On a prosthetic thumb, a 1.8 mm motor lead crosses the flat side of a steel bracket, from the moving thumb to a hole near the bracket's upright swivel axis. Cover it, for 200 hands a year. From that axis, x runs along the bracket's arm, y out of its flat side and z upward from the thumb's flexion axis, which crosses at x = 14.8. The flat lies at y = 7.6, and beside it the bracket is a barrel of 7.6 mm radius. M2 threads sit at x = 6, z = ±4.6. The lead leaves the hole at x = 1, z = 1.5, and swings through 60° with the thumb beyond x = 14.8. As the bracket turns, everything near the barrel must stay within 10.8 mm of the swivel axis and 7.4 mm above or below z = 0. At the other end the thumb's shell swings round the flexion axis, 8 mm from it at the nearest, and its soft sleeve lies over the cover at about y = 11. Fingers and sweat touch it.

The cover needs a free-form channel and carries no load, so it is printed in PA12.

It is a plate 3 mm thick with a channel 2 mm deep, which leaves a 1 mm skin over the lead. Near the hole the channel is only 2.4 mm wide and keeps the lead nearly still. Outward it opens to the cover's full width, so the lead can swing with the thumb instead of kinking at one point.

The plate is 14 mm high, rounded about the flexion axis, and wraps a little way round the barrel. There its square outer corner would lie 11.1 mm from the swivel axis and strike the wall, so it is cut off at a slope; the farthest point left on that side is at 10.6 mm. Two countersunk M2 screws hold it, one on each side of the channel.

The model, in CadQuery:

```python
"""Lead cover. It shuts the thumb's lead in, from the thumb to the swivel's axis."""

import cadquery as cq

CLEARANCE = {1.6: 1.8, 2: 2.2, 2.5: 2.7, 3: 3.2}
SUNK_HEAD = 2.24
THUMB_REACH = 14.8
BARREL_R = 7.6
LID_T, LID_ROOM, LID_R, LID_BACK, LID_SCREWS = 3, 2, 7, -3.2, ((6, 4.6), (6, -4.6))  # the cover over the lead, on the bracket's arm
LID_POCKET = [(0, 0.3), (4.5, -0.3), (11, -4.4), (17, -5.2), (17, -10), (25, -10), (25, 10), (17.5, 10), (15.5, 4), (4.5, 2.1), (0, 2.7)]  # it keeps the lead nearly still at the barrel, and lets it swing beyond

LID_FACE = BARREL_R + LID_T

cover = (
    cq.Workplane("XZ", origin=(0, BARREL_R - 1, 0))
    .moveTo(LID_BACK, -LID_R)
    .lineTo(THUMB_REACH, -LID_R)
    .threePointArc((THUMB_REACH + LID_R, 0), (THUMB_REACH, LID_R))
    .lineTo(LID_BACK, LID_R)
    .close()
    .extrude(-LID_T - 1)
)

barrel = cq.Workplane("XY").circle(BARREL_R + 0.1).extrude(10, both=True)
arm = cq.Workplane("XY", origin=(-1.5, 0, 0)).box(31.5, BARREL_R, 20, centered=(False, False, True))
bevel = (
    cq.Workplane("XY")
    .polyline([(LID_BACK, BARREL_R + 0.8), (-0.6, LID_FACE), (LID_BACK, LID_FACE)])
    .close()
    .extrude(10, both=True)
)
pocket_outline = cq.Sketch().polygon(LID_POCKET + LID_POCKET[:1]).vertices().fillet(0.8)
pocket = cq.Workplane("XZ").placeSketch(pocket_outline).extrude(-(BARREL_R + LID_ROOM))

cover = cover.cut(barrel).cut(arm).cut(bevel).cut(pocket)

# 90 degree countersinks, from the outer face
cover = (
    cover.copyWorkplane(cq.Workplane("ZX", origin=(0, LID_FACE, 0)))
    .pushPoints([(z, x) for x, z in LID_SCREWS])
    .cskHole(CLEARANCE[2], 2 * SUNK_HEAD, 90)
)

result = cover
```
